- Closes one side of a greased tapered roller bearing in a robot's wrist pivot, against carton fluff. The joint swings slowly and never spins.
- Measured outward from the bearing's outer face: the aluminium arm's end face is at 6 mm, and the housing's ear is at 12 mm.
- The arm's bore is 41.94 mm, and its round end is 74 mm across.
- A steel pin of 24.96 mm passes through and turns relative to the arm.
- It should add no noticeable friction and need no upkeep.
- 5 to 40 °C, dry.
- Two go in each robot, 800 a year.

Slow swinging in a dry hall doesn't call for a rubber lip, which would drag and wear. A close gap is enough: the 25.5 mm bore leaves 0.27 mm round the pin, or about 0.22 mm where the press squeezes the spigot, over 8 mm of length between its chamfers, and grease fills it.

A 5 mm spigot presses into the arm's bore and stops 1 mm short of the bearing. At 42.04 mm it is 0.1 mm tight. Cooling from 20 to 5 °C shrinks it about 0.05 mm more than the aluminium, so a new ring still grips. Acetal relaxes under a lasting press, though, and once about half of the 0.1 mm has gone, the ring can be loose in the cold. If it ever works loose, the ear is only 2 mm away and the 5 mm spigot can't leave its bore.

The flange covers the arm's whole 74 mm end and is 4 mm thick.

Acetal won't score the pin if they touch, and it turns cleanly from rod. The shape is simple enough that a mould isn't worth buying for 800 a year.

CAD program (CadQuery, mm):

```python
"""Dust ring. z = 0 is the flange's outer face, 10 mm out from the bearing's outer face; the spigot points down, toward the bearing."""

import cadquery as cq

LEAD = 0.5
PRESS = 0.05
CUP_GRIP = 0.06  # how far the arm's bore is under the bearing's outer diameter
B32004_D = 42
PIN_D = 25
FLANGE_D, FLANGE_LENGTH = 74, 4  # the wrist's ears keep it in
SPIGOT_D, SPIGOT_LENGTH = B32004_D - CUP_GRIP + 2 * PRESS, 5
BORE_D = PIN_D + 0.5

result = (
    cq.Workplane("XY")
    .circle(FLANGE_D / 2)
    .extrude(-FLANGE_LENGTH)
    .edges("%CIRCLE")
    .chamfer(LEAD)
    .faces("<Z")
    .workplane()
    .circle(SPIGOT_D / 2)
    .extrude(SPIGOT_LENGTH)
    .faces("<Z")
    .edges()
    .chamfer(LEAD)
    .faces("<Z")
    .workplane()
    .hole(BORE_D)
    .edges(cq.selectors.RadiusNthSelector(0))
    .chamfer(LEAD)
)
```
